Design the cross frame that passes the wing's front load into the fuselage of an uncrewed petrol aircraft. 100 a year are needed. Datum: centre line and the fuselage's widest line, z up.

- Shell's inner half width: 125 at z = 0, 120 at +60, 113 at +87, 112 at +135; 111 at -100, 69 at -131, where the belly is flat. From +87 up it has the shape of the wing's nose, with a flat roof at +152. A joint strip 24 mm high and 0.4 thick runs inside each flank at z = 0.
- Two 8 mm wing dowels at x = ±60, z = +126, each pulling up with 560 N at 3.8 g.
- A round 22 mm connector at x = 0, z = +134, with a 4.8 mm wide key pointing to +x.
- A tank 182 wide and 205 high, standing at z = -114 on a 3 mm floor, must slide through lengthwise.
- Tank stops: M4 blind nuts, 5.3 mm barrels, at x = ±104, z = +12.
- Leads of up to 4 mm pass at x = ±108, z = -20.
- Petrol may splash it.

The tank wants nearly the whole cross-section, and the dowels pull on what remains above it. The frame is therefore a closed ring round a window of 185 x 210 mm, with corners of 12 mm radius. That leaves the tank 3 mm in width and 2 mm in height.

Laser-cut aircraft plywood bonds well to the shell and takes every hole in one cut. At 6 mm thick, a dowel bears with 560 / (8 × 6) = 12 MPa; 3 mm would double that. The wood still needs varnish against petrol.

The arch over the window is about 57 mm high at the middle and rounder than the shell. Only 4.7 mm of wood remains above the connector's hole, so trimming the crown would weaken the narrowest place. The keyed hole lets the connector in one way round.

Above z = +87 the arch doesn't touch the shell: it ends 2 mm under the roof, and 34 mm inside the skin at z = +135. It therefore works as a beam between the flanks, held by the glue on their outer edges, about 60 mm outside the dowels: 560 × 60 = 33,600 N mm. The 30 mm of wood under the connector's hole bear that alone with 33,600 / (6 × 30² / 6) = 37 MPa; birch plywood breaks at about 40. An aircraft must bear 1.5 times its flight load, here 56 MPa, so the arch as drawn is too weak. A second piece of the same plywood must be bonded to its front face from z = +60 up, with the same outline, window and holes. At 12 mm thick, the arch then bears 1.5 times the load with 1.5 × 33,600 / (12 × 30² / 6) = 28 MPa. On each flank the glue between the joint strip and z = +87 carries 560 / (75 × 6) = 1.2 MPa, which epoxy bears.

The flanks are up to 32 mm wide. They hold the stop nuts and a 14 mm hole for the leads on each side, and are notched for the joint strips.

The model, in CadQuery:

```python
"""Wing former. Takes the wing's dowels; the tank slides through it.

Drawn flat: x across, y up from the fuselage's widest line, z aft through the thickness.
The heights put in count from the ground, with the widest line at POD_Z.
"""

import math
import cadquery as cq

POD_WALL = 1.1
PLY = 3
PLY_THICK = 6
BOND = 0.15          # glue line
PLAY = 0.2           # in slots and round tabs
KEY_W = 5
KEY_H = 1.5
DRAFT = 2
WING_Z = 510
POD_Z = 390
BELLY_Z = 258
DOWEL_X = 60
DOWEL_Z = 6
DOWEL_D = 8
WING_PLUG_D = 22
WING_PLUG_Z = 14
POD_ROWS = ((765, 7, 6, 6, 2, 2), (757, 22, 18, 18, 2, 2), (740, 43, 35, 36, 2, 2.1), (708, 68, 59, 62, 2.1, 2.2), (675, 87, 78, 83, 2.1, 2.4),
            (640, 101, 95, 100, 2.2, 2.6), (590, 114, 115, 118, 2.2, 2.8), (540, 123, 131, 128, 2.3, 3.1), (460, 130, 148, 135, 2.4, 3.6),
            (380, 131, 156, 136, 2.4, 4), (150, 131, 158, 136, 2.5, 4), (0, 127, 155, 136, 2.9, 4), (-60, 126, 151, 136, 3, 4),
            (-260, 122, 150, 136, 4, 4), (-303, 120, 150, 135.5, 4.4, 4), (-410, 117, 150, 92, 5, 4))
SEAM_STRIP = (24, 0.4)
WING_FORMER_Y = -53
FLOOR_Z = 273
TANK_W = 182
TANK_H = 205
STOP_X = 104
STOP_Z = 402
WIRE_WAY_Z = 370
WIRE_WAY_D = 14


def sin(degrees):
    return math.sin(math.radians(degrees))


def cos(degrees):
    return math.cos(math.radians(degrees))


def tan(degrees):
    return math.tan(math.radians(degrees))


def keyed(d, depth):
    """The hole for a round connector, whose key points along X."""
    key = cq.Workplane("XY").box(d / 2 + KEY_H, KEY_W, depth, centered=(False, True, True))
    return cq.Workplane("XY").cylinder(depth, d / 2).union(key)


def eased(rows, y):
    """The row at y, on curves that pass through the given rows and never overshoot them."""
    steps = [b[0] - a[0] for a, b in zip(rows, rows[1:])]
    rates = [[(v - u) / h for u, v in zip(a, b)] for a, b, h in zip(rows, rows[1:], steps)]
    slopes = [rates[0], *([2 * p * q / (p + q) if p * q > 0 else 0 for p, q in zip(a, b)] for a, b in zip(rates, rates[1:])), rates[-1]]
    k = min(max(sum(r[0] >= y for r in rows) - 1, 0), len(steps) - 1)
    t, h = (y - rows[k][0]) / steps[k], steps[k]
    return [(1 + 2 * t) * (1 - t) ** 2 * a + t * (1 - t) ** 2 * h * p + t * t * (3 - 2 * t) * b + t * t * (t - 1) * h * q
            for a, b, p, q in zip(rows[k], rows[k + 1], slopes[k], slopes[k + 1])]


def girth(rows, y, side, inset):
    """Half width, height and fullness of one half of a body at y, inset inside its skin."""
    row, fore, aft = eased(rows, y), eased(rows, y + 0.5), eased(rows, y - 0.5)
    size = lambda i: row[i] - inset * math.hypot(1, fore[i] - aft[i])
    return (size(1), size(2), row[4]) if side > 0 else (size(1), size(3), row[5])


def arch_point(half, high, n, turn, draft):
    rise = abs(sin(turn)) ** (2 / n) if 0 < turn < 180 else 0
    return (half - tan(draft) * high * rise) * math.copysign(abs(cos(turn)) ** (2 / n), cos(turn)), high * rise


def arch(half, high, n, side, draft=0):
    """Half a superellipse, as the points and end tangents of a spline; side -1 turns it upside down."""
    fine = [cq.Vector(*arch_point(half, high, n, k / 4, draft)) * side for k in range(721)]
    run = [0]
    for a, b in zip(fine, fine[1:]):
        run.append(run[-1] + (b - a).Length)
    points = [fine[0]]
    for k in range(1, 16):
        s = run[-1] * k / 16
        i = sum(r <= s for r in run) - 1
        points.append(fine[i] + (fine[i + 1] - fine[i]) * ((s - run[i]) / (run[i + 1] - run[i])))
    points.append(fine[-1])
    ways = [cq.Vector(-sin(draft), s * cos(draft)) * (side * run[-1] / 16) for s in (1, -1)]
    return points, ways


def pod_width(y, z, inset=POD_WALL + BOND):
    """Half the room inside the pod at y and the height z."""
    half, high, n = girth(POD_ROWS, y, z - POD_Z, inset)
    rise = abs(z - POD_Z) / high
    return (half - tan(DRAFT) * high * rise) * (1 - rise ** n) ** (1 / n)


BELLY = BELLY_Z - POD_Z
STRIP_ZS = [POD_Z + s * SEAM_STRIP[0] / 2 for s in (-1, 0, 1)]
BLIND_NUTS = {4: (5.5, 5, 14), 5: (6.5, 8, 17), 6: (7.5, 5.5, 19)}   # hole for the barrel, its length, flange


def former_blank(y, t):
    """The pod's inner section, cut flat above the belly."""
    inset = POD_WALL + BOND + 0.05
    upper, lower = [
        arch(*(min(sizes) for sizes in zip(*(girth(POD_ROWS, y + f * t / 2, side, inset) for f in (-1, 1)))), side, DRAFT)
        for side in (1, -1)
    ]
    steps = list(range(17))
    low = BELLY + POD_WALL + BOND
    return (
        cq.Workplane("XY")
        .spline(upper[0], tangents=upper[1], parameters=steps, scale=False)
        .spline(lower[0], tangents=lower[1], parameters=steps, scale=False)
        .close()
        .extrude(t / 2, both=True)
        .intersect(cq.Workplane("XY").box(400, 400, 3 * t, centered=(True, False, True)).translate((0, low, 0)))
    )


TANK_WAY = TANK_W + 3
CUT_DEPTH = 3 * PLY_THICK

blank = former_blank(WING_FORMER_Y, PLY_THICK)

# slots for the seam strips
strip = min(pod_width(WING_FORMER_Y + f * PLY_THICK / 2, z, POD_WALL + BOND + SEAM_STRIP[1] + 0.1) for f in (-1, 1) for z in STRIP_ZS)
seams = (
    cq.Workplane("XY")
    .pushPoints([(-strip - 5, 0), (strip + 5, 0)])
    .box(10, SEAM_STRIP[0] + 2 * PLAY, CUT_DEPTH)
)

# the tank's way through
height = TANK_H + PLY + 2
window = (
    cq.Workplane("XY")
    .box(TANK_WAY, height, CUT_DEPTH)
    .edges("|Z")
    .fillet(12)
    .translate((0, FLOOR_Z + height / 2 - POD_Z, 0))
)

# the wing's connector
plug = keyed(WING_PLUG_D + PLAY, CUT_DEPTH).translate((0, WING_Z + WING_PLUG_Z - POD_Z, 0))

# dowels, tank stops and wire ways
result = (
    blank.cut(seams)
    .cut(window)
    .cut(plug)
    .faces(">Z")
    .workplane(origin=(0, 0, 0))
    .pushPoints([(s * DOWEL_X, WING_Z + DOWEL_Z - POD_Z) for s in (-1, 1)])
    .hole(DOWEL_D + PLAY)
    .pushPoints([(s * STOP_X, STOP_Z - POD_Z) for s in (-1, 1)])
    .hole(BLIND_NUTS[4][0])
    .pushPoints([(s * 108, WIRE_WAY_Z - POD_Z) for s in (-1, 1)])
    .hole(WIRE_WAY_D)
)
```
